This cap closes a stepper motor's rear end. Datum: the stator's rear face, z = 0, and the shaft axis.

The stator is 86 mm square with notched corners (walls 29.5 and 28 mm from the axis); its 50.20 mm bore must centre the cap within hundredths. A 35 x 11 mm bearing sits at z = 4 to 15 and slides; a spring behind it needs 2 mm and pushes with up to 124 N. The 15 mm shaft passes out.

The coil ends and their plastic insulator fill a twelve-sided ring, its flats 26.1 and 39 mm from the axis at every 30° from 0°, up to z = 15.5; four ears, 4 mm wide, reach 43 mm, at 60° and every 90°. Bare pins at 325 V, 32.6 mm from the axis, end at z = 15.5. A PET ring, 74 mm across with a 55 mm hole and 0.25 mm thick, is glued into the cap over them. Four M4 screws arrive at (−25.5, 38) and every 90°, tips at z = 20, pulling 1,250 N each.

On the −x side, 43 mm out, a cable cover needs M3 threads at y = ±14.4, z = 4.5, and an earth screw M3 at y = 10.8, z = 13.2. The cover's screws reach 4.6 mm into the cap, the earth screw 3.8 mm. Three 1.6 mm cores, already soldered inside, leave there side by side about y = −2.5, z = 15.3. We need 20,000 a year.

The cores are soldered before the cap goes on, so a closed hole won't do. They get a notch that is open at the seating face, 6.6 mm wide at its root and 16.6 mm deep, and the cap slides over them.

Die-cast A380 forms this notch, the twelve-sided winding room and the bays for the ears in one shot. The lathe then cuts the seating face, a 50.19 x 1.5 mm boss for the stator's bore and the 35.02 mm pocket in one chucking, so the bearing is true to the stator. The pocket runs to z = 17, which leaves the spring its 2 mm, and a 4 mm floor closes the cap at z = 21. The winding room is as deep, so its floor stands only 1.5 mm over the bare pins. The PET ring insulates it there, and no cap goes on without one.

The M4 threads are 8.5 mm long from the rear face, and the screws engage 7.5 mm of them. The cover's side is milled flat at 43 mm and tapped M3 in three places. These holes run through into the winding room: the wall is 4.9 mm thick at the cover's screws and 3.8 mm at the earth screw, at its thinnest, so longer screws must not be fitted. Seats and threads stay free of paint, so the earth screw bonds the cap, and through it the stator.

The model, in CadQuery:

```python
"""Rear cap. z = 0 is the face that seats on the stack."""

from math import cos, radians, sin, tan
import cadquery as cq

FRAME = 86
REAR_CAP = 21
NOTCH_TIE, NOTCH_FREE = 29.5, 28  # from the axis to the notch wall beside a tie screw, and to the other wall
CORNER_R, NOTCH_R = 5, 7
TIE_X, TIE_Y = -25.5, 38
TIE_D = 4
TIE_THREAD = 8.5
TIE_CSK = 5
ROTOR_D, AIR_GAP = 50, 0.1
BORE = ROTOR_D + 2 * AIR_GAP
POLES = 12
POLE_STEP = 360 / POLES
SHOE = 27.5
TIE_PUNCH = 4.3
DOWEL_ANGLE = 60
BEARING_D = 35
POCKET_D = BEARING_D + 0.02  # H7: the outer rings slide
SPIGOT_D, SPIGOT_H, SPIGOT_RELIEF = BORE - 0.01, 1.5, 0.4  # each boss centres its cap in the stator's bore: a push fit, as its play comes off the air gap
SHAFT_HOLE, EDGE_R, LEAD_IN = 17.5, 0.5, 0.4
DRAFT_OUT = 1
DRAFT_IN = 2
STOCK = 0.5
ROOM, ROOM_R, FLOOR_R = 39.6, 4, 1  # twelve-sided room for the coil ends
REAR_FLOOR = 4
BOSS_D = 51  # as cast, at its tip
HOLLOW_IN, HOLLOW_OUT, HOLLOW_W, HOLLOW_FLOOR = 36, 46.5, 5.4, 3.5  # bays for the insulators' ears, which core out the corners too
WAY_X, WAY_W, WAY_DEPTH, WAY_R = 2.5, 6.6, 16.6, 1.5  # notch for the three live cores, off the outlet's middle
COVER_W = 37
COVER_REAR = 20.5
COVER_SCREW_X = 14.4
COVER_SCREW_Y = 4.5
COVER_SCREW_D = 3
EARTH_X = -10.8
EARTH_Y = 13.2


def turned(x, y, angle):
    """The point x, y turned about the axis."""
    a = radians(angle)
    return x * cos(a) - y * sin(a), x * sin(a) + y * cos(a)


def slope(height, angle):
    return height * tan(radians(angle))


SIDES = range(0, 360, 90)
TIES = [turned(TIE_X, TIE_Y, a) for a in SIDES]
POLE_ANGLES = [180 + k * POLE_STEP for k in range(POLES)]  # pole 1 faces the outlet
OUTLET_HOLES = [(-COVER_SCREW_X, COVER_SCREW_Y), (COVER_SCREW_X, COVER_SCREW_Y), (EARTH_X, EARTH_Y)]
OUTLET_SEAT = cq.Plane(origin=(-FRAME / 2, 0, 0), xDir=(0, -1, 0), normal=(-1, 0, 0))  # on the rear cap


def rounded(corners):
    outline = cq.Wire.makePolygon([cq.Vector(x, y, 0) for x, y, _ in corners], close=True)
    face = cq.Face.makeFromWires(outline)
    for radius in sorted({c[2] for c in corners} - {0}):
        spots = [cq.Vector(x, y, 0) for x, y, r in corners if r == radius]
        face = face.fillet2D(radius, [v for v in face.Vertices() if any((v.Center() - s).Length < 1e-4 for s in spots)])
    return cq.Sketch().face(face.outerWire())


def body_corners():
    """The notched square of the stack and the caps."""
    top = FRAME / 2
    side = [(NOTCH_FREE, top, CORNER_R), (-NOTCH_TIE, top, CORNER_R), (-NOTCH_TIE, NOTCH_FREE, NOTCH_R)]
    return [(*turned(x, y, a), r) for a in SIDES for x, y, r in side]


def twelve_corners(across, radius=0):
    """A twelve-sided outline with a flat at each pole, this far from the axis."""
    return [(*turned(across, slope(across, POLE_STEP / 2), a), radius) for a in POLE_ANGLES]


def coil_room(depth):
    """The room for the coil ends round the bearing boss, from the seating face at z = 0 up to its floor."""
    height = depth + STOCK
    boss = cq.Solid.makeCone(BOSS_D / 2, BOSS_D / 2 + slope(height, DRAFT_IN), height, cq.Vector(0, 0, -STOCK))
    return (
        cq.Workplane("XY", origin=(0, 0, -STOCK))
        .placeSketch(rounded(twelve_corners(ROOM + slope(STOCK, DRAFT_IN), ROOM_R)))
        .extrude(height, taper=DRAFT_IN)
        .cut(boss)
        .faces(">Z").edges().fillet(FLOOR_R)
    )


def corner_hollows(mouth, floor):
    """Cored from the seating face, between these two z."""
    return (
        cq.Workplane("XY", origin=(0, 0, mouth))
        .polarArray((HOLLOW_IN + HOLLOW_OUT) / 2, DOWEL_ANGLE, 360, len(SIDES))
        .slot2D(HOLLOW_OUT - HOLLOW_IN, HOLLOW_W)
        .extrude(floor - mouth, taper=DRAFT_IN)
        .faces(">Z").edges().fillet(FLOOR_R)
    )


def turned_seat(depth, through):
    """What the lathe takes in one chucking, from the seating face at z = 0: face, spigot, bearing pocket and shaft hole."""
    spigot, pocket, hole, c = SPIGOT_D / 2, POCKET_D / 2, SHAFT_HOLE / 2, LEAD_IN
    return (
        cq.Workplane("XZ")
        .polyline([
            (0, -5), (FRAME, -5), (FRAME, 0), (spigot + 3, 0), (spigot + 3, SPIGOT_RELIEF), (spigot, SPIGOT_RELIEF), (spigot, c - SPIGOT_H),
            (spigot - c, -SPIGOT_H), (pocket + c, -SPIGOT_H), (pocket, c - SPIGOT_H), (pocket, depth), (hole, depth), (hole, through), (0, through),
        ])
        .close()
        .revolve(360, (0, 0, 0), (0, 1, 0))
    )


def rear_cap_skin():
    pad = (  # pad for the outlet's seat
        cq.Workplane("XY", origin=(0, 0, -STOCK))
        .center(-FRAME / 2 - 0.7 + 3 / 2, 0)
        .rect(3, COVER_W + 1)
        .extrude(COVER_REAR + STOCK, taper=DRAFT_OUT)
    )
    return (
        cq.Workplane("XY", origin=(0, 0, -STOCK))
        .placeSketch(rounded(body_corners()))
        .extrude(REAR_CAP + STOCK, taper=DRAFT_OUT)
        .faces(">Z").edges().fillet(EDGE_R)
        .union(pad)
    )


def rear_cap_casting():
    boss = cq.Solid.makeCone(BOSS_D / 2 - slope(SPIGOT_H, DRAFT_IN), BOSS_D / 2, SPIGOT_H, cq.Vector(0, 0, -SPIGOT_H - STOCK))
    mouth, root = WAY_W / 2 + slope(WAY_DEPTH + STOCK + 1, DRAFT_IN), WAY_W / 2
    way = (
        cq.Workplane("YZ", origin=(-SHOE - 5, 0, 0))
        .placeSketch(rounded([(mouth - WAY_X, -STOCK - 1, 0), (root - WAY_X, WAY_DEPTH, WAY_R), (-root - WAY_X, WAY_DEPTH, WAY_R), (-mouth - WAY_X, -STOCK - 1, 0)]))
        .extrude(-15)
    )
    clear = REAR_CAP - TIE_THREAD + STOCK
    lead_ins = (  # cored lead-ins of the tie screws
        cq.Workplane("XY", origin=(0, 0, -STOCK))
        .pushPoints(TIES)
        .circle(TIE_PUNCH / 2 + slope(clear, DRAFT_IN))
        .extrude(clear, taper=DRAFT_IN)
    )
    return (
        rear_cap_skin()
        .cut(coil_room(REAR_CAP - REAR_FLOOR))
        .cut(corner_hollows(-STOCK, REAR_CAP - HOLLOW_FLOOR))
        .union(boss)
        .cut(way)
        .cut(lead_ins)
    )


cap = rear_cap_casting().cut(turned_seat(REAR_CAP - REAR_FLOOR, REAR_CAP))
cap = (  # M4
    cap.copyWorkplane(cq.Workplane("XY", origin=(0, 0, REAR_CAP)))
    .pushPoints(TIES)
    .cskHole(TIE_D, TIE_CSK, 90, TIE_THREAD)
)
cap = cap.cut(cq.Workplane(OUTLET_SEAT).rect(FRAME, FRAME).extrude(2))  # milled flush with the stack
cap = (  # M3 for the cover and the earth screw
    cap.copyWorkplane(cq.Workplane(OUTLET_SEAT))
    .pushPoints(OUTLET_HOLES)
    .hole(COVER_SCREW_D, 9)
)

result = cap
```
